A hand pump draws 100 mL in about 3 s from a reagent bottle through this valve body. Heights are from the bottle's rim.

**Above:** it screws into a port, M12 × 1 from height 1 to 11.5, then 11 mm plain bore to a flat floor at 13 with a 7.6 mm hole. It must seal on that floor. A loose 1 mm washer, bore 12.4 mm, lies on the rim round it and mustn't drop off when the pump is lifted away.

**Inside:** a ceramic seat 8.8 × 3 mm, a 6 mm ball, and a cage 7.3 mm high that stands on the seat and widens from 8.8 mm across near its foot to 8.94 mm at its top. All go in from the top and must stay in as one cartridge.

**Below:** an FEP tube, 7.6 × 6.4 mm, whose top is at -7. Adjusting the intake pulls on it with 30 N. An outer tube of 8.4 mm bore slides up over it to the same height.

Strong acids, alkalis, solvents; 121 °C autoclave. Quantity: 8,000 a year.

The reagents and the autoclave call for PFA, moulded with its thread between two jaws.

The seat is pressed into a cup of 8.6 mm, 0.2 mm tight, down to a ledge at height 2.5. The cage is pressed in above the ball and closes the cartridge. Seat and cage end at 2.5 + 3 + 7.3 = 12.8, just below the body's end at 13, so only the body touches the port's floor and seals there.

A 16 mm collar is wider than the washer's bore and keeps it on the pump. It stops 0.5 mm below the washer, so it can't land before the end seals. A 13 mm hexagon under it takes a wrench.

The nipple is 8 mm long. Its barb, 7.04 mm, stretches the tube's bore by 10% to hold the pull. The tube is then √(7.04² + 7.6² - 6.4²) = 8.15 mm across and still passes inside the outer tube. The 4.4 mm bore carries 33 cm³/s at 2.2 m/s and leaves a 1.2 mm wall.

The model, in build123d:

```python
"""Intake valve. A cartridge: seat and cage are pressed into its cup, with the ball between them."""

import math
from build123d import *

WASHER_T = 1
PORT_D = 12
PORT_DEPTH = 9
SEAT_D = 8.8
SEAT_T = 3
SEAT_SOCKET, PILOT_D = SEAT_D - 0.2, 10.6  # the seat is pressed into the valve, whose end seals on the port's floor
HEX = 13
COLLAR_D = 16
INTAKE_NIPPLE = 8
CREST, SHANK_TIGHT = 1.1, 0.44  # a barb's crest over the hose's bore, and the interference behind it in the intake tube
INTAKE_Z = WASHER_T + PORT_DEPTH
SEAT_Z = 2.5
INNER_BORE = 6.4
INNER_TOP = -7
SUBTRACT = Mode.SUBTRACT


def outline(plane, *points):
    """A closed outline on a plane; a third number rounds that corner."""
    with BuildSketch(plane) as sketch:
        Polygon(*[p[:2] for p in points], align=None)
        for p in points:
            if len(p) == 3:
                fillet(sketch.vertices().sort_by_distance((*p[:2], 0))[0], p[2])
    return sketch.sketch


def turned(*points, mode=Mode.ADD):
    return revolve(outline(Plane.XZ, *points), Axis.Z, mode=mode)


def hose_barb(bore, tight, root, end):
    """The outside of a spigot, from its root to its end."""
    shank, way = (bore + tight) / 2, math.copysign(1, end - root)
    return [(shank, root), (shank, end - way * 2.3), (CREST * bore / 2, end - way * 2), (bore / 2 - 0.1, end)]


end, top = INNER_TOP - INTAKE_NIPPLE, INTAKE_Z + SEAT_T
with BuildPart() as valve:
    with BuildSketch(Plane.XY.offset(-2)):
        RegularPolygon(HEX / 2, 6, major_radius=False)
    extrude(amount=INNER_TOP + 2, taper=1)
    turned((0, top), (PILOT_D / 2 - 0.1, top), (PILOT_D / 2, INTAKE_Z), (PORT_D / 2, INTAKE_Z - 0.7), (PORT_D / 2, -0.5), (COLLAR_D / 2, -0.5),
           (COLLAR_D / 2, -2), *hose_barb(INNER_BORE, SHANK_TIGHT, -2, end), (0, end))
    turned((0, top), (SEAT_SOCKET / 2 + 0.07, top), (SEAT_SOCKET / 2, SEAT_Z + SEAT_T), (SEAT_SOCKET / 2, SEAT_Z), (3.8, SEAT_Z), (3.7, INNER_TOP + 3.5),
           (2.3, INNER_TOP + 2), (2.2, end), (0, end), mode=SUBTRACT)

result = valve.part
```
